- Carries a spinning-disc spray head under a drone's motor mount.
- Datum: the point of the mount's flat underside that lies on the motor's axis; x points outward along the arm.
- Above: four M3 threaded inserts, 6 mm long, at x = ±15, y = ±5 mm.
- Below: a tube, 22 mm outside and 18 mm inside, hangs upright on the same axis. It has a 4.1 mm cross hole 9 mm from its upper end, at 45° to x.
- The head weighs about 0.3 kg with its tube, centred some 140 mm below the mount, and shakes with the rotor.
- Its 4.5 mm lead comes up inside the tube and leaves sideways, 60° from x, to the left on one arm and to the right on the other. It is threaded with its 11 mm connector already on.
- Wet with crop chemicals. 4,000 a year.

A round socket with a flat top is a lathe job, so the cup is turned from 6061-T6 bar, 42 mm across and 34 mm high.

The tube enters 21 mm into a 22.1 mm bore and stops on a shoulder. That is nearly one diameter of support against swinging. An M4 screw through the wall enters the tube's cross hole, so the tube can neither turn nor drop.

Four M3 × 40 screws run the full height and fill the inserts. Their holes leave about 3 mm of metal toward the bore and 3.5 mm toward the outside.

Above the shoulder a 12 mm hole lets the connector through. The lead then lies in a groove, 5 mm wide and deep, that is open to the top face. Two such grooves, 60° to each side of x, make one cup fit both arms. The grooves are milled and the screw holes drilled in a jig; anodising follows.

The lead bends at both ends of each groove, and on sharp edges there its shaking would chafe it through. These edges are therefore rounded to 1 mm. The corners of the groove's floor have the same radius, so that the rounding runs from one side to the other without a break. All of it is milled before the cup is anodised.

CAD program (build123d, mm):

```python
"""Atomizer cup."""

import math
from collections import namedtuple
from build123d import *

BOTH = (-1, 1)
CLEAR = {3: 3.4, 4: 4.5, 5: 5.5, 6: 6.6, 8: 8.1}
CUP_D = 42
CUP_H = 34
STEM_D = 22
STEM_IN = 21
STEM_HOLE = 9
CUP_BOLTS = [(15 * a, 5 * b) for a in BOTH for b in BOTH]
Bore = namedtuple("Bore", "at along d depth tapped", defaults=[False])
Z = Vector(0, 0, 1)


def sin(degrees):
    return math.sin(math.radians(degrees))


def cos(degrees):
    return math.cos(math.radians(degrees))


def drill(bores):
    add([Solid.make_cylinder(b.d / 2, b.depth, Plane(b.at, z_dir=b.along)) for b in bores], mode=Mode.SUBTRACT)


def outline(corners, plane=Plane.XY):
    """A sketch through corners (x, y) or (x, y, radius)."""
    points = [c[:2] for c in corners]
    clockwise = sum(a[0] * b[1] - a[1] * b[0] for a, b in zip(points, points[1:] + points[:1])) < 0
    with BuildSketch(plane) as sketch:
        Polygon(*(points[::-1] if clockwise else points), align=None)
        for x, y, radius in (c for c in corners if len(c) == 3):
            fillet(sketch.vertices().sort_by_distance((x, y, 0))[0], radius)
    return sketch.sketch


def rectangle(x0, x1, y0, y1, radius=0, plane=Plane.XY):
    return outline([(x, y, radius) if radius else (x, y) for x, y in ((x0, y0), (x1, y0), (x1, y1), (x0, y1))], plane)


def turned(profile, mode=Mode.ADD):
    """Revolves a profile of (radius, z) about z."""
    revolve(outline(profile, Plane.XZ), Axis.Z, mode=mode)


STEM_SCREW_WAY = Vector(1, 1).normalized()
CUP_CROSS_Z = STEM_IN - CUP_H - STEM_HOLE
CUP_LEAD_WAY = {b: Vector(cos(60), b * sin(60)) for b in BOTH}
CUP_GROOVE = 5  # open to the top face: the lead is laid in with its plug on, which passes stem and cup
CUP_GROOVE_R = 1  # of the floor's corners, and of the edges at both ends, over which the lead bends
CUP_HOLES = [*(Bore((x, y, 0), -Z, CLEAR[3], CUP_H) for x, y in CUP_BOLTS), Bore(STEM_SCREW_WAY * (CUP_D / 2) + Z * CUP_CROSS_Z, -STEM_SCREW_WAY, 4, 12, True)]

with BuildPart() as cup:
    turned([(6, 0), (CUP_D / 2, 0), (CUP_D / 2, 1 - CUP_H), (CUP_D / 2 - 1, -CUP_H), (STEM_D / 2 + 0.55, -CUP_H), (STEM_D / 2 + 0.05, 0.5 - CUP_H),
            (STEM_D / 2 + 0.05, STEM_IN - CUP_H), (6, STEM_IN - CUP_H)])
    for out in CUP_LEAD_WAY.values():
        extrude(rectangle(-CUP_GROOVE, CUP_GROOVE, -CUP_GROOVE / 2, CUP_GROOVE / 2, CUP_GROOVE_R, Plane((0, 0, 0), x_dir=Z, z_dir=out)), CUP_D, mode=Mode.SUBTRACT)
    # The short edges are those of the grooves' ends; the long ones run along the grooves
    fillet(cup.edges().filter_by_position(Axis.Z, -CUP_GROOVE - 0.1, -0.1).filter_by(lambda edge: edge.length < 2 * CUP_GROOVE), CUP_GROOVE_R)
    drill(CUP_HOLES)

result = cup.part
```
